Near the top of a plate rack, this arm guides a swinging door post. A lower arm already sets the post's height and limits its swing. All distances are from the hinge axis.
- Hinge: 3 mm steel pin, fixed in the rack's bracket.
- Room: a pocket in the bracket's underside, 10 mm high. Its walls are 7.5 mm inboard, 6.5 mm outboard and 7 mm behind, with 6.5 mm corner radii. The outboard wall ends 58 mm forward.
- Door: angle of 1.5 mm sheet, bent to a 1.5 mm inside radius, with its side leg's inner face 2.5 mm inboard and its front leg's rear face 80.5 mm forward. An M3 × 6 screw comes through the side leg 74 mm forward, at the arm's mid-height.
- Motion: 6.5° outward, by hand.
- Load: 10 N forward, about 17 mm inboard, when plates lean on the door.
- 800 a year, left and right; ethanol wipes.

Because the lower arm fixes the door's height, this one must float. I make it 9 mm high in the 10 mm pocket, with a 3.1 mm hole on the 3 mm pin, so the two arms can't fight over height.

It is a flat lever of milled 6061-T6. Round the hinge it is about 10 mm wide with 4.5 mm corner radii, which turn freely in the pocket. From there it tapers to a 4.5 mm neck that lies inside the door's angle and stops 0.2 mm short of the front leg. The slanted outer edge keeps it off the pocket's outboard wall when the door is open.

The neck is just thick enough for the screw: 6 mm less 1.5 mm of door leaves 4.5 mm of thread. It's also the weakest section. Leaning plates pull about 12 mm off its centre line, and 10 × 12 N·mm on the 20 mm³ beside the thread is 6 MPa. The arm is symmetric about mid-height, so it turns over for the other hand.

CAD program (CadQuery, mm):

```python
"""Upper door arm, right-hand, with the door shut.

The origin is at the rack's centre, at the arm's mid-height; x points outboard and -y forward.
The hinge axis, from which the brief measures, is at x = 77.5, y = 37.
"""

import cadquery as cq

WALL_T = 1.5
SHAFT_Y = 43.2
SLOT_FLOOR = 70
LINK_H = 9
HINGE = (77.5, 37)
PIN_D = 3
DOOR_X = 76.5
DOOR_SCREW_Y = -37
DOOR_Y = -SHAFT_Y - 0.3
NECK_X = (SLOT_FLOOR + 0.5, DOOR_X - WALL_T)

(inner, outer), (x, y) = NECK_X, HINGE

arm = (
    cq.Workplane("XY")
    .polyline(
        [
            (x - 5, y + 5),
            (inner, -20),
            (inner, DOOR_Y + 0.2),
            (outer, DOOR_Y + 0.2),
            (outer, -25),
            (x + 5, y + 5),
        ]
    )
    .close()
    .extrude(LINK_H / 2, both=True)
)
arm = arm.edges("|Z").edges(">Y").fillet(4.5)
arm = arm.edges("|Z").edges(cq.selectors.NearestToPointSelector((outer, DOOR_Y + 0.2, 0))).fillet(2)
arm = arm.edges("|Z").edges(cq.selectors.NearestToPointSelector((outer, -25, 0))).fillet(20)

pin_hole = cq.Workplane("XY").moveTo(x, y).circle((PIN_D + 0.1) / 2).extrude(LINK_H / 2, both=True)
screw_hole = (
    cq.Workplane("YZ", origin=(inner, DOOR_SCREW_Y, 0))
    .circle(3 / 2)
    .extrude(outer - inner)
)

result = arm.cut(pin_hole).cut(screw_hole)
```
